This part keeps a hub motor's axle in its seat on a small indoor robot. The axle is 15 mm across and lies in a slot that is open at the bottom, in an aluminium lug 25.4 mm wide and 44 mm long. It stands 0.5 mm proud of the lug's lower face. Two M5 threads open in that face, 14.5 mm before and behind the axle's centreline.

The slot's walls take the motor's torque; this part only has to press the axle home. Each screw will be tightened to about 1 kN. The floor is 62 mm below the axle's lowest point. Fitters take it off to change a wheel. The robot needs two, so 1,200 a year.

Two screws pull on a bar that rests on the axle in its middle, so bending settles the thickness. With 2 kN over a span of 29 mm the moment is 14.5 N m. Across 25.4 mm of 4.76 mm sheet that is 151 MPa, which mild steel S235 bears; 3.04 mm sheet would see 371 MPa and stay bent.

The cap is a flat plate of 25.4 x 46 mm, laser cut, tumbled and zinc plated. It needs no groove, because the slot already places the axle and the cap only pushes. Its two 5.5 mm holes let it settle before the screws are tight. The corners have a radius of 3 mm, which is kinder to a fitter's hand under the robot. It is the same both ways round and either side up, so it can't be fitted wrongly.

The part in FreeCAD (millimetres):

```python
"""Axle cap."""

import FreeCAD as App
import Part
from FreeCAD import Vector

PLATE = 4.76
CLEAR = {3: 3.4, 4: 4.5, 5: 5.5, 6: 6.6}  # clearance holes
CARRIER_W = 25.4
LUG_L = 44
CAP_Y = 14.5
SIDES = (1, -1)


def oblong(across, along, radius, t):
    """A plate centred on the origin, with its upright edges rounded."""
    plate = Part.makeBox(across, along, t, Vector(-across / 2, -along / 2, 0))
    upright = [e for e in plate.Edges if abs(e.CenterOfMass.z - t / 2) < 1e-6]
    return plate.makeFillet(radius, upright)


def axle_cap(t):
    cap = oblong(CARRIER_W, LUG_L + 2, 3, t)
    holes = [Part.makeCylinder(CLEAR[5] / 2, t + 2, Vector(0, s * CAP_Y, -1)) for s in SIDES]
    return cap.cut(holes)


result = axle_cap(PLATE)
Part.show(result)
```
